- Supports a tilting footplate's pin and lock inside a sheet steel housing on a leg press.
- Datum: tilt pin axis (20 mm pin); x forward, z up, y sideways from the middle.
- The footplate's quadrant turns on the pin between y = ±28. The housing's cheeks have inner faces at y = ±57.
- Lock: a 32 mm boss at x = 21.1, z = -45.3, on one side only.
- End stop: a 10 mm pin at x = 27.2, z = -12.7, on the same side.
- Housing roof: underside 19.2 mm from the pin's axis, falling forward at 25°. Floor: top at z = -105.7. Front wall at x = 248.
- Worst load, from 6,000 N on the foot: 9.0 kN at the lock and 14.7 kN on the pin.
- Two per footplate, four per machine: 160 a year.

The lock acts on one side, so about 12 kN of the pin's load falls there. Without webs, the nearer cheek would take about 9 kN of the load on a lever of 37 mm, giving about 420 MPa in a 20 mm pin. A web 3 mm from the quadrant cuts that lever to some 10 mm and the stress to about 140 MPa.

Each web is 4.76 mm S235, cut by laser and welded in. It fills the height from floor to roof, so the load spreads into both. On the lock's side the pin bears at most 12,000 / (20 × 4.76) = 126 MPa. At least 9 mm of metal remains round the pin hole.

The boss hole is 32.2 mm, which leaves a gap for welding; the web then holds the boss close to where the plunger is loaded. The model shows the finished holes. The laser cuts those for the tilt pin and the stop pin 1 mm smaller; after welding they are drilled out and reamed in line with the cheeks, the stop's to 10 H7, since its pin is pressed in. Only one side needs boss and stop, but both webs have all three holes, so there is one part to cut.

The model, in build123d:

```python
"""Wedge web. One stands on each side of the quadrant, and bears the tilt pin and the plunger's boss close to their load.

Drawn from y = 0 to 4.76; in the housing the two webs have their inner faces at y = 31 and -31."""

import math
from build123d import *

PLATE_5 = 4.76
PLATE_6 = 6.35
WELD_GAP = 0.2
CARRIAGE_H = 100
PIVOT = (-108, 212)
WEDGE_SLOPE = 25
WEDGE_CROWN = 24
WEDGE_RUN = (-20, 273)
WEDGE_LOW = CARRIAGE_H - PIVOT[1]
PIVOT_D = 20
INDEX_R = 50
INDEX_ANGLE = -65
INDEX_AT = (INDEX_R * math.cos(math.radians(INDEX_ANGLE)), INDEX_R * math.sin(math.radians(INDEX_ANGLE)))
TILT_STOP_R = 30
TILT_STOP = (10, 40)  # diameter, length
TILT_STOP_AT = (TILT_STOP_R * math.cos(math.radians(WEDGE_SLOPE)), -TILT_STOP_R * math.sin(math.radians(WEDGE_SLOPE)))
BOSS_D = 32


def turned(x, z, degrees):
    """The point (x, z) turned anticlockwise about the origin."""
    c, s = math.cos(math.radians(degrees)), math.sin(math.radians(degrees))
    return x * c - z * s, x * s + z * c


def side_view(y):
    """The sketch plane (x, z) at y; it faces -y."""
    return Plane.XZ.offset(-y)


def outline(corners):
    """A face through corners (u, v) or (u, v, radius)."""
    points, runs = [Vector(c[0], c[1]) for c in corners], []
    for k, corner in enumerate(corners):
        here, radius = points[k], corner[2] if len(corner) > 2 else 0
        back, on = (points[k - 1] - here).normalized(), (points[(k + 1) % len(points)] - here).normalized()
        half = math.radians(back.get_angle(on)) / 2
        reach = radius / math.tan(half)
        runs.append((here + back * reach, here + (back + on).normalized() * (radius / math.sin(half) - radius), here + on * reach) if radius else (here,))
    edges = []
    for run, following in zip(runs, runs[1:] + runs[:1]):
        if len(run) == 3:
            edges.append(Edge.make_three_point_arc(*run))
        if (following[0] - run[-1]).length > 1e-6:
            edges.append(Edge.make_line(run[-1], following[0]))
    face = Face(Wire(edges))
    return face if face.normal_at().Z > 0 else -face


def round_holes(points, d):
    with Locations(*points):
        Circle(d / 2, mode=Mode.SUBTRACT)


roof, low = WEDGE_CROWN - PLATE_5, WEDGE_LOW + PLATE_6
rear, front = WEDGE_RUN[0], 235
toe = turned(front, roof, -WEDGE_SLOPE)
with BuildPart() as web:
    with BuildSketch(side_view(PLATE_5)):
        add(outline([toe, turned(rear, roof, -WEDGE_SLOPE), (*turned(rear, -6, -WEDGE_SLOPE), 20), (2, low), (toe[0], low)]))
        round_holes([(0, 0)], PIVOT_D)
        round_holes([INDEX_AT], BOSS_D + WELD_GAP)
        round_holes([TILT_STOP_AT], TILT_STOP[0])
    extrude(amount=PLATE_5)

result = web.part
```
